Purpose: to keep a robot's battery from sliding on the deck while it climbs, brakes and shakes. Sizes count from the battery's centre on the deck; x is fore and aft.

- Battery: 86 (x) x 244 (y) x 162 mm, 5.2 kg. It is lifted out upward for charging.
- Its underside rests on foam that is 3 mm thick once loaded.
- A separate strap presses it down, so only sliding has to be stopped.
- The deck offers two M4 threads at x 0, y ±70.
- A plastic guard behind the battery has its flat face at x -45.3. It relies on the tray to keep it from turning.
- Slopes reach 15 degrees, which makes 13 N of sliding force.
- Rain can get in and must not stand.
- Ten needed a year.

A low pan does the job. It is laser-cut from 1.5 mm 5052-H32 and folded up on four sides, then powder-coated.

Inside it measures 87 x 245 mm, which leaves the pack 0.5 mm a side before paint: it drops in by hand but can't gather speed before it meets a wall. Outside it is 90 mm across, so its rear wall stands 0.3 mm from the guard's flat and stops that from turning.

The walls are 20 mm high. Floor and loaded foam take 4.5, so they hold the lowest 15.5 mm of the pack, enough for a force of 13 N while the strap keeps it down.

I leave the folded corners open. Water runs out there, and no welding is needed. Two 4.5 mm holes at y ±70 take the M4 screws. The walls' free edges are broken by 0.3 mm, because the pack and hands pass them at each change.

CAD program (build123d, mm):

```python
"""Battery tray."""

from build123d import *

CLEAR = {3: 3.4, 4: 4.5, 6: 6.6, 8: 9}  # clearance holes by thread
EDGE_BREAK = 0.3  # brushed onto the free edges of the walls
DECK_RAILS_X = (-265, 238, 346)
BATTERY_X, BATTERY = (DECK_RAILS_X[1] + DECK_RAILS_X[2]) / 2, (86, 244, 162)
TRAY_T = 1.5
TRAY_H = 20
TRAY_SCREWS = 140
OUTWARD = (Align.CENTER, Align.MIN)


def drilled(places, d, depth, mode=Mode.SUBTRACT):
    """Flat-bottomed holes, each from its place down along -z."""
    add([Solid.make_cylinder(d / 2, depth, Plane.XY.offset(-depth)).moved(at) for at in places], mode=mode)


def holes(d, *points):
    """Round holes in the sketch that is being drawn."""
    add([Face(Wire.make_circle(d / 2)).moved(Pos(*p)) for p in points], mode=Mode.SUBTRACT)


def bend(panel, a, b, angle, t, radius=None):
    """Adds a bend to the edge a-b of a sheet that lies left of it on panel, and gives the plane of the flange,
    whose y runs on away from the bend. A positive angle folds up."""
    radius = radius or t
    p, q, up = panel.from_local_coords(a), panel.from_local_coords(b), panel.z_dir
    along = (q - p).normalized()
    axis = Axis(p + up * (t + radius if angle > 0 else -radius), -along if angle > 0 else along)
    add(Solid.revolve(Face(Wire.make_polygon([p, q, q + up * t, p + up * t])), abs(angle), axis))
    middle = axis.position + ((p + q) / 2 - axis.position).rotate(Axis((0, 0, 0), axis.direction), abs(angle))
    return Plane(origin=middle, x_dir=-along, z_dir=up.rotate(Axis((0, 0, 0), axis.direction), abs(angle)))


def flange(plane, width, length, t, d=0, at=(), brushed=False):
    with BuildSketch(plane) as leg:
        Rectangle(width, length, align=OUTWARD)
        if at:
            holes(d, *at)
    plate = extrude(leg.sketch, t, mode=Mode.PRIVATE)
    if brushed:  # on its three free sides
        plate = plate.chamfer(EDGE_BREAK, None, [e for e in cut_edges(plate, t) if plane.to_local_coords(e.center()).Y > t])
    add(plate)


def tray(length, width, depth, t, short=0, brushed=False):
    """A floor on z = 0 with four walls folded up, by outer sizes; gives the planes of the walls at -y, +x, +y and -x.
    The wall at -y ends lower by short."""
    # The corners stay open, so that water runs out
    a, b = length / 2 - 2 * t, width / 2 - 2 * t
    with BuildSketch() as floor:
        Rectangle(2 * a, 2 * b)
    extrude(floor.sketch, t)
    rim = [(-a, -b), (a, -b), (a, b), (-a, b)]
    walls = [bend(Plane.XY, p, q, 90, t) for p, q in zip(rim, rim[1:] + rim[:1])]
    for k, wall in enumerate(walls):
        flange(wall, (length, width)[k % 2] - 2 * t - 0.4, depth - 2 * t - (0 if k else short), t, brushed=brushed)
    return walls


def cut_edges(sheet, t):
    """Where the two faces of a folded sheet meet its cut outline and its windows."""
    sides = {}
    for face in sheet.faces():
        for edge in face.edges().filter_by(lambda e: not e.is_closed):
            sides.setdefault(edge, []).append(face.normal_at(edge @ 0.5))
    return [edge for edge, normals in sides.items() if len(normals) == 2 and edge.length > t + 0.1 and abs(normals[0].dot(normals[1])) < 0.5]


TRAY_HOLES = [(BATTERY_X, k * TRAY_SCREWS / 2) for k in (-1, 1)]
brushed = True

with BuildPart() as pan:
    tray(BATTERY[0] + 2 * TRAY_T + 1, BATTERY[1] + 2 * TRAY_T + 1, TRAY_H, TRAY_T, brushed=brushed)
    drilled([Pos(0, y, TRAY_T) for _, y in TRAY_HOLES], CLEAR[4], TRAY_T)

result = pan.part
```
